This wall closes the rear of a tracked robot's hull. The battery comes out through it, and a bolted hatch with a tow eye covers the way. Heights are from the ground, widths from the hull's middle.

- Hull: 478 mm wide inside, floor at 216, deck's underside at 540, inside bends of R14.
- Battery: 278 wide, standing on the floor, with its fuse block reaching 427 high.
- Hatch: 352 wide, from 210 to 462 high, held by six M10 bolts at 160 either side and heights 240, 320 and 400.
- Tow eye: a 20 mm plate from height 320 to 340, pulls 10 kN rearward at 330.
- Battery isolator: M30 neck, 205 left, 415 high.
- A radiator stands ahead of the wall from height 450 up, 220 to either side, and needs air.
- Outdoors, wet and muddy.
- 25 a year.

The tow load sets the thickness. Each side of the opening takes 5 kN at the bolts, 79 mm from the hull's side. Over about 240 mm of height, a 10 mm plate sees 5,000 x 79 / 4,000 mm3 = 99 MPa; 6 mm would see 274, with little thread for the M10 bolts. I choose S355, laser-cut, with the bolt holes tapped in the plate, then welded in.

The opening is 286 wide, 4 mm clear of the battery on each side. It runs from the lower edge up to 448, which leaves 21 mm over the fuse block. Its upper corners have R12. The lower outside corners follow the hull's R14 bends.

Above the hatch lie two rows of four air slots, 94 by 16 mm, reaching 200 mm to either side, behind the lower part of the radiator. The lower row starts 17 mm above the hatch's edge. A 32 mm hole takes the isolator.

The model, in FreeCAD:

```python
"""Rear wall."""

import FreeCAD as App
import Part
from FreeCAD import Vector

SIDES = (-1, 1)
HULL_HALF = 245
HULL_T = 6
HULL_R = 14
HULL_FLOOR = 210
HULL_INSIDE, FLOOR_TOP = HULL_HALF - HULL_T, HULL_FLOOR + HULL_T
DECK_Z = 550
DECK_T = 10
DECK_UNDER = DECK_Z - DECK_T
WALL_PORT = (205, 415)
WALL_PORT_D = 32
REAR_WALL_T = 10
HATCHWAY_HALF = 143
HATCHWAY_TOP = 448
TOW_Z = 320
HATCH_SCREWS = [(s * 160, TOW_Z + z) for s in SIDES for z in (-80, 0, 80)]
AIR_SLOT_Y = (-153, -51, 51, 153)
AIR_SLOT_L = 94
WALL_AIR_SLOTS = ((487, 515), 16)


def plate(half, bottom, top, t, r, rounded):
    """A plate across the hull, its corners at the rounded heights filleted."""
    box = Part.makeBox(t, 2 * half, top - bottom, Vector(0, -half, bottom))
    corners = [e for e in box.Edges
               if e.BoundBox.XLength > t / 2 and any(abs(e.CenterOfMass.z - z) < 0.01 for z in rounded)]
    return box.makeFillet(r, corners)


def around(middle, size):
    return middle - size / 2, middle + size / 2


def holes(centres, d, t):
    return [Part.makeCylinder(d / 2, t, Vector(0, y, z), Vector(1, 0, 0)) for y, z in centres]


def slot(a, b, z, width, t):
    """A round-ended slot, from one centre to another."""
    r = width / 2
    low_a, low_b = Vector(0, a, z - r), Vector(0, b, z - r)
    high_a, high_b = Vector(0, a, z + r), Vector(0, b, z + r)
    wire = Part.Wire([
        Part.LineSegment(low_a, low_b).toShape(),
        Part.Arc(low_b, Vector(0, b + r, z), high_b).toShape(),
        Part.LineSegment(high_b, high_a).toShape(),
        Part.Arc(high_a, Vector(0, a - r, z), low_a).toShape(),
    ])
    return Part.Face(wire).extrude(Vector(t, 0, 0))


def air_slots(rows, width, t):
    """Behind the radiator's core."""
    return [slot(*around(middle, AIR_SLOT_L - width), z, width, t) for middle in AIR_SLOT_Y for z in rows]


def hull_wall(t):
    wall = plate(HULL_INSIDE, FLOOR_TOP, DECK_UNDER, t, HULL_R, [FLOOR_TOP])
    return wall.cut(holes([WALL_PORT], WALL_PORT_D, t))  # the battery isolator's neck


wall = hull_wall(REAR_WALL_T)
wall = wall.cut(plate(HATCHWAY_HALF, 0, HATCHWAY_TOP, REAR_WALL_T, 12, [0, HATCHWAY_TOP]))  # the battery slides out here
wall = wall.cut(holes(HATCH_SCREWS, 10, REAR_WALL_T))
wall = wall.cut(air_slots(*WALL_AIR_SLOTS, REAR_WALL_T))

result = wall.removeSplitter()
Part.show(result)
```
